Two side plates of a crawler's track frame, with inner faces 164 mm apart, carry the two ends of one drive axle, and this part must hold them square and in line. From its centre, each plate offers three M8 clearance holes at heights of 0 and ±52 mm and two 8.02 mm dowel holes at ±26 mm; the sprockets' rims sweep past 13 mm behind the mid-plane. A jammed belt can pull one plate fore and aft against the other with 1.8 kN, in salt water and sand, and the yearly need is 40.

Alignment matters more than strength here, so dowels locate and screws only clamp. I mill a 164 × 144 mm frame from 16 mm 6061-T6 plate. That leaves 5 mm to the sprockets.

A 112 × 116 mm window saves about 0.55 kg and leaves bars 14 mm high above and below. If they took the whole 1.8 kN alone, they would see 1,800 × 56 / (2 × 14 × 16² / 6) = 84 MPa, well under the 276 MPa yield.

The side bars are 26 mm wide, enough for blind M8 threads 14 mm deep. The 7.98 mm dowel holes grip their pins. They run through into the window, so a worn dowel can be punched out. Hard anodising protects the part from salt. It closes a bore by about 0.05 mm, so I ream the dowel holes to 8.03 mm first, to finish at 7.98 mm, and plug the threads in the bath.

The model, in FreeCAD:

```python
"""Bulkhead."""

import FreeCAD as App
import Part
from FreeCAD import Vector

PLATE_V = 82
BULKHEAD_H = 144
BULKHEAD_SCREW_H = (-52, 0, 52)
FRAME_DOWEL_H = 26
DOWEL_SEAT = 7.98
BLOCK_T = 16
PITCH = {3: 0.5, 4: 0.7, 5: 0.8, 6: 1, 8: 1.25, 10: 1.5, 12: 1.5, 16: 1.5}
X = Vector(1, 0, 0)


def hole(at, d, depth, way):
    """A hole's cutter; way points out of the metal."""
    return Part.makeCylinder(d / 2, depth + 1, at + way, way * -1)


def tapped(at, m, depth, way):
    """Blind thread, with its core hole three pitches deeper."""
    core, end = round(m - PITCH[m], 1) / 2, depth + 3 * PITCH[m]
    thread = hole(at, m, depth, way)
    drill = Part.makeCylinder(core, end - depth, at - way * depth, way * -1)
    tip = Part.makeCone(core, 0, 0.6 * core, at - way * end, way * -1)
    return thread.fuse(drill).fuse(tip)


def make_bulkhead():
    """Its dowels hold the two side plates, and so both ends of the drive axle, in line. x runs across from plate to plate, y up and z aft."""
    bulkhead = Part.makeBox(2 * PLATE_V, BULKHEAD_H, BLOCK_T, Vector(-PLATE_V, -BULKHEAD_H / 2, -BLOCK_T / 2))
    width, height = 2 * PLATE_V - 52, BULKHEAD_H - 28
    window = Part.makeBox(width, height, BLOCK_T + 2, Vector(-width / 2, -height / 2, -BLOCK_T / 2 - 1))
    corners = [e for e in window.Edges if abs(e.CenterOfMass.z) < 0.001]
    bulkhead = bulkhead.cut(window.makeFillet(14, corners))
    for s in (-1, 1):
        for h in BULKHEAD_SCREW_H:
            bulkhead = bulkhead.cut(tapped(Vector(s * PLATE_V, h, 0), 8, 14, X * s))
        for a in (-1, 1):
            # right through into the window, 26 from the side
            bulkhead = bulkhead.cut(hole(Vector(s * PLATE_V, a * FRAME_DOWEL_H, 0), DOWEL_SEAT, 26 + 1, X * s))
    return bulkhead.removeSplitter()


result = make_bulkhead()
Part.show(result)
```
